Design the part that holds the elbow motor's stator and rear rotor bearing. z is the joint axis, angles start at the side port.

- Stator: Ø85, iron from z = −15 to 10, windings to 14.
- Rear bearing 6805 (25 × 37 × 7): z = 16 to 23, pushed rearward by a 60 N spring.
- Housing: Ø110 bore, shoulder at z = −17, then Ø92.6.
- End shield: bears at z = −21 and centres in the stator's bore. Eight M4 screws at radius 51, every 45° from 22.5°, clamp the stack.
- On the rear, at z = 25.5 and radius 37: M3 at 30, 150, 270°, and at ±31° from 90, 210 and 330°; Ø3 dowels at ±16° from 90 and 210°. The brake there strikes with an estimated 1.8 kN.
- Motor wires leave at 330°, radius 35.5, in a Ø7 sleeve.

It also carries the electronics' heat to the housing.

The rotor runs in a narrow magnetic gap, so stator and bearing must share one axis. I turn the casing from 6061-T6 and cut the Ø85 H7 bore and the bearing seat in one chucking, both from the open front. The aluminium also conducts the heat.

- The stator slides in against a 0.7 mm step at z = 10, which sets its height. The bore runs on to the front face, where the same diameter centres the end shield.
- The barrel is Ø92, the most that passes the housing with 0.3 mm a side. That leaves a 3.5 mm wall.
- A 4 mm flange, Ø109.96, fits the housing's bore and is clamped on its shoulder.
- The rear wall is 9.5 mm thick. It holds the 7 mm bearing against a 2.5 mm lip that takes the spring's push, and gives the M3 threads and the brake's dowels full depth.
- The bearing seat is 0.024 mm over size in diameter for retaining compound.

CAD program (CadQuery, mm):

```python
"""Medium motor casing."""

import math
import cadquery as cq

CLEAR = {3: 3.4, 4: 4.5, 5: 5.5, 6: 6.6, 8: 9.0, 10: 11.0, 12: 13.0}
LEAD_IN = 0.5  # chamfer on bores and spigots
SLIP = 0.02  # a side, off a spigot
RETAIN = 0.012  # a side, in a bearing seat that takes retaining compound

bearing_seat, bearing_width = 37, 7
post_r, lead_r, sleeve_d = 37, 35.5, 7
front, plate = 62, 4
gear_r, gear_len, gear_bolt, gear_bolt_r = 55, 37, 4, 51
stator_r, stack, winding, casing_r = 42.5, 25, 4, 46

FACE_BOLTS, FACE_START = 8, 22.5
KEY_PIN = 3
KEY_DEPTH = 4
POST_ANGLES = (30, 150, 270)
SOLENOID_ANGLE = 210
HEAD_ANGLE = 90
LEAD_ANGLE = 330
BRACKET_SCREW = 31
BRACKET_DOWEL = 16

# heights along the axis, from the output up
gear_back = -front + gear_len
low = gear_back + plate
shoulder = gear_back + 2 * plate
stack_z = gear_back + plate + 2 + winding
stop = stack_z + stack
rear_bearing = stop + winding + 2
roof = rear_bearing + bearing_width
casing_top = roof + 2.5


def polar(r, angle):
    return r * math.cos(math.radians(angle)), r * math.sin(math.radians(angle))


def circle_of(r, angles):
    return [polar(r, a) for a in angles]


def beside(angle, *middles):
    return [middle + s * angle for middle in middles for s in (-1, 1)]


# The brake's bracket, the read head's, and under a heavy board the heat spreader.
bracket_angles = (SOLENOID_ANGLE, HEAD_ANGLE, LEAD_ANGLE)

seat = bearing_seat / 2 + RETAIN
bore = bearing_seat / 2 - 1.5
spigot = gear_r - SLIP
relief = stator_r - 0.7

# half section (r, z), turned about Z
section = [
    (stator_r, low + LEAD_IN),
    (stator_r + LEAD_IN, low),
    (spigot - LEAD_IN, low),
    (spigot, low + LEAD_IN),
    (spigot, shoulder - LEAD_IN),
    (spigot - LEAD_IN, shoulder),
    (casing_r, shoulder),
    (casing_r, casing_top - 1),
    (casing_r - 1, casing_top),
    (bore + 0.3, casing_top),
    (bore, casing_top - 0.3),
    (bore, roof),
    (seat, roof),
    (seat, rear_bearing + LEAD_IN),
    (seat + LEAD_IN, rear_bearing),
    (relief, rear_bearing),
    (relief, stop),
    (stator_r, stop),
]
part = cq.Workplane("XZ").polyline(section).close().revolve(360, (0, 0), (0, 1))

# gear bolts through the flange
part = (
    part.copyWorkplane(cq.Workplane("XY", origin=(0, 0, shoulder)))
    .polarArray(gear_bolt_r, FACE_START, 360, FACE_BOLTS)
    .hole(CLEAR[gear_bolt], plate)
)

# posts, bracket screws, bracket dowels and the lead sleeve in the end wall
top = cq.Workplane("XY", origin=(0, 0, casing_top))
part = (
    part.copyWorkplane(top)
    .pushPoints(circle_of(post_r, [*POST_ANGLES, *beside(BRACKET_SCREW, *bracket_angles)]))
    .hole(3, casing_top - rear_bearing)
    .copyWorkplane(top)
    .pushPoints(circle_of(post_r, beside(BRACKET_DOWEL, SOLENOID_ANGLE, HEAD_ANGLE)))
    .hole(KEY_PIN, KEY_DEPTH + 1)
    .copyWorkplane(top)
    .pushPoints(circle_of(lead_r, [LEAD_ANGLE]))
    .hole(sleeve_d, casing_top - rear_bearing)
)

result = part
```
